When a robot changes tools, its gripper hangs on a peg in a stand. This replaceable lining guides the peg and takes the wear.

- The peg is steel, 40 mm in diameter and level. It enters from the outer side, not always on centre, and passes right through.
- The lining sits in a block 25 mm thick with a 52 mm hole. Nothing may project behind the block.
- The block's outer face has four M6 threads on a 78 mm circle.
- The gripper weighs 155 kg, and the peg may have to carry all of it.
- No regular greasing; dust from the body shop.
- Needed: 1,500 a year.

A soft lining should wear before the steel peg does, and it should run without regular grease. Brass C360 does both and turns quickly, so the part comes from the lathe with only four holes left to drill.

The bore is nominally 40 mm, its running fit still to be tested, with a cone 4 mm deep at its mouth that opens it to 48 mm. A peg up to 4 mm off centre is drawn in. The full weight presses on about 28 mm of bore: 1,520 N / (40 × 28) = 1.4 MPa.

The body is 51.6 mm outside, which drops into the block's hole by hand. At 24 mm long it ends 1 mm short of the back. A flange, 100 mm across and 8 mm thick, takes the M6 screws in 6.6 mm holes, so a worn bush is changed from outside.

The part in OpenSCAD (millimetres):

```openscad
// Dock bush.

$fn = 180;

CLEAR = 6.6;  // M6
CAP_T = 8;
DOCK_BUSH = [[20, -24], [25, -24], [25.8, -23], [25.8, 0], [50, 0], [50, 7], [49, 8], [24, 8], [20, 4]];
eps = 0.01;

module cap_holes(d, depth) {
    for (k = [0:3])
        rotate([0, 0, 45 + 90 * k])
            translate([39, 0, -eps])
                cylinder(d = d, h = depth + 2 * eps);
}

difference() {
    rotate_extrude() polygon(DOCK_BUSH);
    cap_holes(CLEAR, CAP_T);
}
```
